A track tensioner's plate slides on the outside of a 5 mm steel hull wall and is locked there by M10 screws. This piece gives one screw its thread.

Requirements, measured from the wall's outer face:
- Sits in an 18 mm laser-cut hole in the wall, with room inside the hull for 30 mm across and 30 mm deep.
- The plate passes over it, so nothing may stand above the outer face.
- The screw reaches 11 mm below that face.
- Screw tension 15 kN, plus up to 3 kN when the track pulls on its idler.
- The hull must stay shut to water, also with the screw out.
- 1,800 a year.

A 5 mm wall holds too little M10 thread, and a through nut would let water in. So this is a blind boss, turned in one chucking from S355 bar, which welds well.

Its body is 24 mm across, inside the hull. A 17.7 mm spigot, 4.5 mm long, centres it in the hole and ends 0.5 mm below the outer face, so the plate slides on the wall alone. The shoulder, 3 mm wide all round, bears on the inside of the wall and takes the screw's pull directly, not through the weld.

The thread is 16 mm deep. The screw engages 10.5 mm of it, a little over its own diameter. The drilled core goes 4.5 mm deeper for the tap, and the total length of 26 mm still leaves about 3 mm of solid floor. The thread is tapped after welding, so heat and spatter can't spoil it.

The part in FreeCAD (millimetres):

```python
"""Clamp boss."""

import FreeCAD as App
import Part
from FreeCAD import Vector

PITCH = {3: 0.5, 4: 0.7, 5: 0.8, 6: 1, 8: 1.25, 10: 1.5, 12: 1.75, 16: 2}  # ISO metric coarse
LEAD_IN = 0.5
PILOT_PLAY = 0.3  # of a spigot in a laser-cut hole
SIDE_T = 5
CLAMP_BOSS, CLAMP_HOLE, CLAMP_THREAD = (24, 26), 18, 16  # blind, so that the hull stays shut


def turned(outline):
    """A body of revolution about z from (diameter, z) corners."""
    points = [Vector(d / 2, 0, z) for d, z in outline]
    face = Part.Face(Part.makePolygon(points + points[:1]))
    return face.revolve(Vector(0, 0, 0), Vector(0, 0, 1), 360)


def drill_depth(m, thread):
    return thread + 3 * PITCH[m]


def blind_thread(m, thread):
    """What drill and tap take out, down from z = 0."""
    core, depth = m - PITCH[m], drill_depth(m, thread)
    return turned([(0, 0), (m, 0), (m, -thread), (core, -thread), (core, -depth), (0, -depth - 0.3 * core)])


CLAMP_SPIGOT = SIDE_T - 0.5  # it ends below the face that the plate slides on


def clamp_boss_outline():
    """The shoulder at z = 0 lies on the inside of the hull."""
    (d, length), spigot = CLAMP_BOSS, CLAMP_HOLE - PILOT_PLAY
    return [(d - 2 * LEAD_IN, CLAMP_SPIGOT - length), (d, CLAMP_SPIGOT - length + LEAD_IN), (d, 0), (spigot, 0),
            (spigot, CLAMP_SPIGOT - LEAD_IN), (spigot - 2 * LEAD_IN, CLAMP_SPIGOT)]


boss = turned([(0, CLAMP_SPIGOT - CLAMP_BOSS[1]), *clamp_boss_outline(), (0, CLAMP_SPIGOT)])
boss = boss.cut(blind_thread(10, CLAMP_THREAD).translated(Vector(0, 0, CLAMP_SPIGOT)))

result = boss
Part.show(result)
```
